Wanted: a folding rotor blade for a four-rotor spraying drone, for the rotors that turn clockwise seen from above. Each of these rotors has two.

Distances are from the rotor's axis.
- Pivot: an 8 mm steel sleeve at 21 mm. The root sits in a 6.6 mm gap between flat washers 16 mm across. Disc springs press these on the root with 143 N, and take up its tolerance.
- The hub's middle block is 17 mm wide, with corners of 3 mm radius, and ends 11.5 mm inward of the pivot's centre; the blade must fold 105° either way past it.
- Tip no farther out than 310 mm, as the next rotor is close.
- Lift: 20 N a blade at 3,400 rpm in hover, 40 N at 4,800 rpm.
- Low mass, since its pull loads the pivot. Blades must match each other for balance.
- Pesticide, dust, sun and the odd twig.
- 4,000 a year, plus spares.

A twisted blade that must match its partner in shape and mass is best moulded. PA6-GF30 is tough and light, and a gate at the root lays the fibres along the blade.

The tip is at 300 mm. The blade is widest near 88 mm, at about 51 mm in plan, and narrows to 18 mm. Its pitch falls from about 24° there to 7° at the tip, because the outer part moves faster. Thickness drops from 6.4 mm at the root to 1.7 mm, and the edges stay 1 mm thick outboard so that the nylon fills them.

The root is 6.6 mm thick with an 8.2 mm eye. Its back is rounded, so that it clears the hub's block as the blade folds.

The blade weighs about 36 g with its centre at 123 mm, so it pulls 0.036 x 0.123 x 503² = 1,120 N at full speed. Bending at the neck reaches about 80 MPa at 40 N of lift, before that pull relieves it. This is the weak spot, and needs a fatigue test.

The model, in CadQuery:

```python
"""Clockwise blade."""

import math
import cadquery as cq

ROTOR_R = 300
BOLT_R = 21
ROOT_T = 6.6
ROOT_R = 10.5
PIVOT_D = 8
BLADE_ROWS = [  # radius, leading edge y and z, trailing edge y and z, thickness, thickness at the edges
    (27, 9.4, 0, -9.4, 0, 6.4, 5.6),
    (36, 9.4, 0.4, -10, -0.6, 6.2, 4),
    (52, 11.5, 3.2, -18, -5.5, 5.4, 1.6),
    (70, 15, 6.3, -29, -12.5, 4.6, 1),
    (88, 17, 7.5, -34, -15, 4.2, 1),
    (110, 16.5, 6.8, -32, -12.6, 3.9, 1),
    (140, 15, 5.2, -27, -9, 3.5, 1),
    (180, 13, 3.5, -21.5, -5.5, 3, 1),
    (220, 11.5, 2.4, -17, -3.6, 2.5, 1),
    (260, 10, 1.5, -13, -2.4, 2.1, 1),
    (ROTOR_R, 8.5, 0.8, -9.5, -1.5, 1.7, 1),
]
BLADE_STEPS = [0, 0.09, 0.19, 0.33, 0.52, 0.76, 1]  # spacing of a skin's points along its curve
BOTH = (1, -1)


def tan(degrees):
    return math.tan(math.radians(degrees))


def outline(points):
    """A face through corners (x, y); a third number rounds that corner."""
    corners = [p[:2] for p in points]
    if sum(a[0] * b[1] - a[1] * b[0] for a, b in zip(corners, corners[1:] + corners[:1])) < 0:
        corners.reverse()
    face = cq.Face.makeFromWires(cq.Wire.makePolygon([cq.Vector(x, y, 0) for x, y in corners], close=True))
    for x, y, radius in points:
        corner = min(face.Vertices(), key=lambda v: (v.Center() - cq.Vector(x, y, 0)).Length)
        face = face.fillet2D(radius, [corner])
    return face


def inset(points, by):
    """The corners of a polygon with every side moved inward."""
    sense = math.copysign(1, sum(a[0] * b[1] - a[1] * b[0] for a, b in zip(points, points[1:] + points[:1])))
    moved = []
    for before, here, after in zip(points[-1:] + points[:-1], points, points[1:] + points[:1]):
        p = cq.Vector(here[0], here[1], 0)
        u = (p - cq.Vector(before[0], before[1], 0)).normalized()
        v = (cq.Vector(after[0], after[1], 0) - p).normalized()
        at = p + cq.Vector(-u.y - v.y, u.x + v.x, 0) * (sense * by / (1 + u.dot(v)))
        convex = math.copysign(1, u.cross(v).z * sense)
        moved.append((at.x, at.y, max(here[2] - convex * by, 0.3)))
    return moved


def drafted(points, z0, z1, draft):
    """A prism that has this outline at z0 and narrows toward z1."""
    ends = [
        outline(points).moved(cq.Location(cq.Vector(0, 0, z0))),
        outline(inset(points, abs(z1 - z0) * tan(draft))).moved(cq.Location(cq.Vector(0, 0, z1))),
    ]
    return cq.Workplane(obj=cq.Solid.makeLoft([end.outerWire() for end in ends], True))


def both_ways(points, z, draft):
    """A prism that is widest at z = 0 and narrows toward +z and -z."""
    return drafted(points, 0, z, draft).union(drafted(points, 0, -z, draft), clean=False)


def blade_skins(row, hand):
    """Points of the upper and the lower skin at one row, from the leading to the trailing edge; x = 0 at the bolt."""
    r, y0, z0, y1, z1, thick, edge = row
    camber = 0.045 * (y0 - y1) * min((r - BLADE_ROWS[0][0]) / 40, 1)
    shape = [(0, 0), (0.05, 0.52), (0.15, 0.86), (0.3, 1), (0.5, 0.88), (0.75, 0.52), (1, 0)]  # share of the chord, share of the thickness
    return [
        [
            cq.Vector(
                r - BOLT_R,
                hand * (y0 + (y1 - y0) * s),
                z0 + (z1 - z0) * s + camber * 4 * s * (1 - s) + way * (edge + (thick - edge) * t) / 2,
            )
            for s, t in shape
        ]
        for way in BOTH
    ]


def blade_section(row, hand):
    upper, lower = blade_skins(row, hand)
    return cq.Wire.assembleEdges([
        cq.Edge.makeSpline(upper, parameters=BLADE_STEPS),
        cq.Edge.makeLine(upper[-1], lower[-1]),
        cq.Edge.makeSpline(lower, parameters=BLADE_STEPS),
        cq.Edge.makeLine(lower[0], upper[0]),
    ])


def make_blade(hand):
    blade = cq.Workplane(obj=cq.Solid.makeLoft([blade_section(row, hand) for row in BLADE_ROWS]))
    half = [(-ROOT_R, ROOT_R, ROOT_R - 0.5), (1.5, ROOT_R, 10), (ROOT_R - 2, ROOT_R - 1.1, 0.8)]
    root = both_ways(half + [(x, -y, r) for x, y, r in reversed(half)], ROOT_T / 2, 2)
    pivot = cq.Workplane("XY").circle((PIVOT_D + 0.2) / 2).extrude(ROOT_T, both=True)
    return blade.union(root).cut(pivot)


result = make_blade(-1)
```
